- 8,000 a year: two for each bench vise.
- Job: the replaceable gripping face of a jaw. It holds steel for filing, sawing and bending, and must not let it slip.
- Datum: centre of the gripping face.
- Seat in the jaw: a step 150 mm long, 22 mm high and 9 mm deep, open at the top and with a ledge below.
- Fastening holes in the jaw: M6, 38 mm to either side of the centre, at mid height. The screws are countersunk ISO 10642, 16 mm long.
- Opposite: an equal plate, which it meets flat when the vise is empty.
- Load: 10 kN square to the face, at times on small, hard work.
- Filings and oil; changed by the user with a hex key.

Small, hard work would dent a soft face, so the plate is C45 steel hardened to 50 HRC. It is milled from flat bar and serrated, with its holes made before hardening; back and top edge are ground afterwards, and the plate is oiled.

The seat fixes the outline of 150 x 22 x 9 mm. The ledge below takes downward blows, which leaves the two screws to hold the plate in place.

The teeth come from 90 degree grooves, 0.6 mm deep, that run at 45 degrees both ways and cross. They resist slipping along the jaw as well as up and down. Measured along the plate, the grooves are 4 mm apart, so flat-topped diamonds remain and two plates can meet flat.

The countersinks open to 15 mm. An M6 head then lies 0.8 mm below the face, deeper than the grooves, and never touches the work.

The model, in FreeCAD:

```python
"""Jaw plate. The gripping face is z = 0, the length runs along x."""

import FreeCAD as App
import Part
from FreeCAD import Vector

JAW_W = 150
PLATE_T = 9
PLATE_CORNER = 0.5
PLATE_H = 22
TOOTH_PITCH, TOOTH_DEPTH = 4, 0.6  # 90 degree grooves, crossed at 45 degrees
PLATE_SCREW_Y = 38
PLATE_HOLE = 6.6
SINK_D = 15


def tooth_lines():
    """Where the grooves cross the plate's long centre line."""
    count = int((JAW_W + PLATE_H) / 2 / TOOTH_PITCH)
    return [k * TOOTH_PITCH for k in range(-count, count + 1)]


plate = Part.makeBox(JAW_W, PLATE_H, PLATE_T, Vector(-JAW_W / 2, -PLATE_H / 2, -PLATE_T))
corners = [e for e in plate.Edges if e.BoundBox.ZLength > PLATE_T / 2]
plate = plate.makeChamfer(PLATE_CORNER, corners)

down = Vector(0, 0, -1)
for x in (-PLATE_SCREW_Y, PLATE_SCREW_Y):
    top = Vector(x, 0, 0)
    plate = plate.cut(Part.makeCylinder(PLATE_HOLE / 2, PLATE_T, top, down))
    plate = plate.cut(Part.makeCone(SINK_D / 2, 0, SINK_D / 2, top, down))

profile = Part.makePolygon([
    Vector(0, -PLATE_H, -TOOTH_DEPTH),
    Vector(2 * TOOTH_DEPTH, -PLATE_H, TOOTH_DEPTH),
    Vector(-2 * TOOTH_DEPTH, -PLATE_H, TOOTH_DEPTH),
    Vector(0, -PLATE_H, -TOOTH_DEPTH),
])
straight_groove = Part.Face(profile).extrude(Vector(0, 2 * PLATE_H, 0))

for way in (1, -1):
    groove = straight_groove.rotated(Vector(0, 0, 0), Vector(0, 0, 1), -45 * way)
    grooves = [groove.translated(Vector(x, 0, 0)) for x in tooth_lines()]
    plate = plate.cut(grooves)

result = plate.removeSplitter()
Part.show(result)
```
